Eight upright lamps plug into sockets at the foot of a column, and at the top something must stop them from jumping out on a bumpy floor, while leaving each 3 mm to grow. The lamps' end caps, 30 mm in diameter, finish flush with the top of a plate, 73.5 mm apart from centre to centre; loose pads round them stand 3 mm above the plate and must be held down too. Midway between every second pair of neighbours there is an M3 thread with a 3 mm high spacer on it; a jolt may lift each lamp with 10 N, the air reaches about 70 °C with some UV-C, and a technician removes the part at each lamp change. Yearly need: 800.

One thread lies between two lamps, so one bar on one screw can hold both, and four bars serve all eight. The spacer sets the bar 3 mm above the caps: exactly the growth allowed, and level with the pads, which it keeps down as well.

The bar is a plain slot shape, 87.5 mm long and 14 mm wide. Its ends reach 7 mm past the lamps' centres, so a rising cap meets it squarely.

With 10 N at each end, 36.7 mm from the screw, the weakest section is beside the 3.4 mm hole: 367 Nmm over 4 mm³ is about 92 MPa. Stainless sheet of 1.5 mm carries that easily.

Stainless 304 stands heat and UV-C without a coat that could flake. The part is flat, so laser cutting is the only forming step; tumbling then rounds the edges for the technician's fingers.

The model, in FreeCAD:

```python
"""Lamp keeper. A bar over two lamps and their pads: a lamp can grow, but its pins can't leave the socket"""

import math
import FreeCAD as App
import Part
from FreeCAD import Vector

LAMPS = 8
LAMP_R = 96
KEEPER_T = 1.5
CLEAR = {3: 3.4, 4: 4.5, 5: 5.5, 6: 6.6, 8: 9}
BETWEEN = 180 / LAMPS  # half the angle between neighbouring lamps

r = 14 / 2
y = LAMP_R * math.sin(math.radians(BETWEEN))

outline = Part.Wire([
    Part.LineSegment(Vector(r, -y, 0), Vector(r, y, 0)).toShape(),
    Part.Arc(Vector(r, y, 0), Vector(0, y + r, 0), Vector(-r, y, 0)).toShape(),
    Part.LineSegment(Vector(-r, y, 0), Vector(-r, -y, 0)).toShape(),
    Part.Arc(Vector(-r, -y, 0), Vector(0, -y - r, 0), Vector(r, -y, 0)).toShape(),
])
keeper = Part.Face(outline).extrude(Vector(0, 0, KEEPER_T))
keeper = keeper.cut(Part.makeCylinder(CLEAR[3] / 2, KEEPER_T + 2, Vector(0, 0, -1)))

result = keeper
Part.show(result)
```
